- Job: hold a servo in a robot arm's joint and bolt it to the next link. Five per arm, 25,000 a year.
- Datum: the shaft axis and the horn's face.
- Servo: case 40.7 x 19.7 mm, its middle 10.5 mm from the shaft. The ears' undersides lie 18.6 mm behind the datum face and the case's bottom 44.6 mm. Four M4 ear holes at 48 x 10 mm.
- In four of the five, a fork with leg ends of 12.5 mm radius swings about the shaft, over the sheet that this part is bolted to. In three it swings 90 degrees each way. At the wrist, the fourth, it swings 115 degrees one way and 65 the other, and that sheet is the floor of a second servo bracket, turned by a quarter. The fifth has no fork or bearing: its horn carries the claw.
- The fork's outer bearing, 3 mm bore, begins 51.1 mm behind the datum face. It is screwed to this part on the shaft axis.
- Links have four M3 holes on a 14 mm circle round an 8 mm hole. Their centres lie 21 mm along the servo and 26.25 mm behind the datum face, or 10.5 and 36.75 mm.
- Loads: 1.08 N m; 28 N at the bearing.
- The buyer has only one hand free for nuts.

A floor, a wall behind the servo and two tabs under its ears do the whole job in one piece of 2 mm 5052-H32. At 25,000 a year it is stamped, and wall and tabs are folded in one stroke.

The floor's underside lies 14.5 mm from the shaft. The fork's ends then clear the link's sheet by 2 mm, and 2.65 mm stays free under the case for screw heads 2 mm high. At the wrist's 115 degrees the fork's leg passes the bend of the second bracket's wall more closely: the bend's centre lies 17.25 mm from the shaft, square to the leg, and 17.25 - 4 - 12.5 leaves 0.75 mm.

The wall's outer face stands 50.1 mm behind the horn's face. Its 4.2 mm hole on the axis takes a self-clinching M3 standoff, which projects 1 mm to meet the bearing.

The ear holes lie so that each M4 nut has a flat 0.15 mm from the case's end. The case stops it turning, so no spanner is needed.

Between the tabs the floor runs on as a tongue, because the pattern on the fork's middle plane reaches past them. The wall has further M3 holes.

The floor's rearmost M3 hole ends 0.75 mm from the wall's bend, where 2 mm sheet wants about 3 mm, so folding would pull it oval. It is therefore pierced after the fold, at 3.2 mm, in a stroke of its own. The wall's inner face stands 4.35 mm from the hole's centre, so a punch with a 6 mm shank passes it with 1.35 mm to spare. The wall's two lowest holes end 1.9 mm from the bend, but they are spare.

CAD program (build123d, mm):

```python
"""Servo bracket. x runs along the servo from its middle, y along the shaft toward the horn, z up from the floor's underside.

The shaft axis lies at x = -10.5, z = 14.5 and the horn's face at y = 26.25; y = 0 is the fork's middle plane.
In the fifth bracket, which has no fork, the servo sits end for end, with its shaft at x = 10.5.
"""

from build123d import *

SHEET = 2
BEND_R = 2  # inside; the least that 5052-H32 bears
OUTER_R = BEND_R + SHEET
CENTRE_D, BOLT_D, BOLT_R = 8, 3.2, 7
FORK_SPAN = 52.5
BEARING_FLANGE_T = 0.9
CLINCH_D, CLINCH_L = 4.2, 3  # the standoff is the axle's nut, and its end the inner ring's shoulder
BEARING_FLOAT = 0.5  # between flange and leg: the outer ring slides in the leg, and takes up the scatter of the bends
SEAT_L, SEAT_W, SEAT_H, SEAT_SPAN, SEAT_CORNER = 58, 37, 25.5, 31.5, 3
WALL_L, WALL_PITCH, TONGUE_L, TAB_X, WING_Y, RELIEF_Y = 42, 7, 37, 20.6, -16.5, 2.4
RELIEF_R = 0.8
WALL_Y = -FORK_SPAN / 2 + BEARING_FLOAT + BEARING_FLANGE_T + CLINCH_L - SHEET
TAB_Y, TONGUE_Y = WALL_Y + SEAT_SPAN, WALL_Y + SEAT_W
AXIS_H, SHAFT_X = 14.5, 10.5
EAR_X, EAR_PITCH = 24, 10  # standard servo, 48 x 10: each ear nut lies with a flat 0.15 off the case, which keeps it from turning
EAR_BOLT_D, WING_HOLE_Y = 4.2, -1
CROSS = [(BOLT_R, 0), (0, BOLT_R), (-BOLT_R, 0), (0, -BOLT_R)]


def pattern(*centres):
    """Holes (x, y, diameter) of the common pattern at each centre."""
    return [hole for x, y in centres for hole in [(x, y, CENTRE_D)] + [(x + u, y + v, BOLT_D) for u, v in CROSS]]


def hole_sketch(holes):
    with BuildSketch() as sketch:
        for x, y, d in holes:
            with Locations((x, y)):
                Circle(d / 2)
    return sketch.sketch


def bent_section(*corners):
    """Section of a folded sheet, from the corners of its middle line."""
    with BuildSketch() as sketch:
        with BuildLine():
            FilletPolyline(*corners, radius=BEND_R + SHEET / 2)
        trace(line_width=SHEET)
    return sketch.sketch.clean()


def corners_near(sketch, points):
    return [sketch.vertices().sort_by_distance((x, y, 0))[0] for x, y in points]


# The floor's hole at (0, -17.5) is pierced after the fold: it ends 0.75 from the wall's bend, which would pull it oval
SEAT_FLOOR_HOLES = pattern((-SHAFT_X, 0), (SHAFT_X, 0), (0, -SHAFT_X)) + [(x, y, EAR_BOLT_D) for x in (-EAR_X, EAR_X) for y in (WING_HOLE_Y - EAR_PITCH, WING_HOLE_Y)]
WALL_ROW = [(k - 2.5) * WALL_PITCH for k in range(6)]
SEAT_WALL_HOLES = ([(x, AXIS_H, CLINCH_D if x == -SHAFT_X else BOLT_D) for x in WALL_ROW]
                   + [(x, AXIS_H + z, BOLT_D) for x in (-SHAFT_X, SHAFT_X) for z in (-WALL_PITCH, WALL_PITCH)])
SEAT_TAB_HOLES = [(x, AXIS_H + z, EAR_BOLT_D) for x in (-EAR_X, EAR_X) for z in (-EAR_PITCH / 2, EAR_PITCH / 2)]


def seat_floor(wall_end, tab_end):
    """The servo bracket's floor, out to where its wall and its tabs end."""
    side = [(WALL_L / 2, wall_end), (WALL_L / 2, WING_Y), (SEAT_L / 2, WING_Y), (SEAT_L / 2, tab_end), (TAB_X, tab_end),
            (TAB_X, RELIEF_Y), (TONGUE_L / 2, RELIEF_Y), (TONGUE_L / 2, TONGUE_Y)]
    with BuildSketch() as floor:
        Polygon(*side, *[(-x, y) for x, y in reversed(side)], align=None)
        fillet(corners_near(floor, [(s * x, y) for s in (-1, 1) for x, y in (side[2], side[7])]), SEAT_CORNER)
        fillet(corners_near(floor, [(s * x, y) for s in (-1, 1) for x, y in (side[1], side[5], side[6])]), RELIEF_R)
    return floor.sketch


wall_start, tab_start = WALL_Y + OUTER_R, TAB_Y - OUTER_R
with BuildPart() as seat:
    extrude(seat_floor(wall_start, tab_start), SHEET)
    with BuildSketch(Plane.YZ):
        add(bent_section((WING_Y - 2, SHEET / 2), (WALL_Y + SHEET / 2, SHEET / 2), (WALL_Y + SHEET / 2, SEAT_H)))
    extrude(amount=WALL_L / 2, both=True)
    with BuildSketch(Plane.YZ.offset(TAB_X), Plane.YZ.offset(-SEAT_L / 2)):
        add(bent_section((RELIEF_Y, SHEET / 2), (TAB_Y - SHEET / 2, SHEET / 2), (TAB_Y - SHEET / 2, SEAT_H)))
    extrude(amount=SEAT_L / 2 - TAB_X)
    fillet(seat.edges().filter_by(Axis.Y).group_by(Axis.Z)[-1], SEAT_CORNER)
    extrude(hole_sketch(SEAT_FLOOR_HOLES), SHEET, mode=Mode.SUBTRACT)
    extrude(Plane.XZ.offset(-WALL_Y) * hole_sketch(SEAT_WALL_HOLES), -SHEET, mode=Mode.SUBTRACT)
    extrude(Plane.XZ.offset(-TAB_Y) * hole_sketch(SEAT_TAB_HOLES), SHEET, mode=Mode.SUBTRACT)

result = seat.part
```
